Water may drip from a lamp fitting on to the power board of a small boat. Part of the board needs a roof.

The board measures 190 x 68 mm; u runs along it and v across it, both from its middle.
- To be covered: the voltage converters, from u 25 to the board's end at u 95, over the full width.
- To be left open from above: everything at u below -6, and the fuses and plugs between there and u 20 that lie within 23 mm of the middle line. These are pulled straight up by hand.
- Four spacers with M3 threads stand at u 0 and 91, v ±30. Their tops are 35 mm above the board, and there is 25 mm of free height over them.

It must not short anything if it comes loose. The yearly need is 150.

A flat plate on the four spacers is enough of a roof, since the water only drips, but it needs a low dam toward the fuses. It must not conduct, so I take ABS sheet, 2 mm thick, and cut it by laser, holes included.

The plate is 101 x 70 mm and runs from u -5 to 96. It overhangs the board by 1 mm at the end and along both sides, so drips fall past the edge.

Two of the spacers stand among the fuses, at u 0. The plate has to reach them without covering what lies between. So its inner end has a notch, 27 mm deep and 50 wide, that leaves the fuses and plugs open up to u 22. Two arms, 10 mm wide, remain beside it and carry the 3.4 mm screw holes, with 5 mm from each hole's centre to the edge.

The notch's edge and the ends of the arms lie over the board, not past it. From a plain plate, water that gathers could run off there on to the fuses and plugs. So a strip of ABS, 3 x 3 mm and 70 mm long, is bonded without gaps across its top from side to side, between u 23 and 26. It turns the water toward the plate's other edges, where it falls past the board.

The starboard battery's two leads cross the plate at v -19 and -23, only 0.65 mm above it, and would run into the dam. I ask the wiring's designer to lead them 3 mm higher over it, and only there, since other leads cross close above them near u 9 and 45.

Corners have a radius of 4 mm.

CAD program (build123d, mm):

```python
"""Board lid. It keeps drips from the lamp's niche off the converters. All fuses and the heavy plugs stand clear of it, and pull straight up."""

from build123d import *

M3_HOLE = 3.4
BOARD_HOLES = [(u, v) for u in (0, 91, -91) for v in (-30, 30)]  # the first four carry the lid
LID = (101, 70)
LID_NOTCH = (27, 50)
LID_T = 2
DAM, DAM_U = 3, 23  # width and height of the strip that is bonded on to keep water from the fuses, and where it begins

middle = sum(u for u, v in BOARD_HOLES[:4]) / 4
with BuildPart() as lid:
    with BuildSketch():
        with Locations((middle, 0)):
            RectangleRounded(*LID, 4)
        with Locations((middle - LID[0] / 2, 0)):
            RectangleRounded(2 * LID_NOTCH[0], LID_NOTCH[1], 4, mode=Mode.SUBTRACT)
        with Locations(BOARD_HOLES[:4]):
            Circle(M3_HOLE / 2, mode=Mode.SUBTRACT)
    extrude(amount=LID_T)
    with Locations((DAM_U, 0, LID_T)):  # dam
        Box(DAM, LID[1], DAM, align=(Align.MIN, Align.CENTER, Align.MIN))

result = lid.part
```
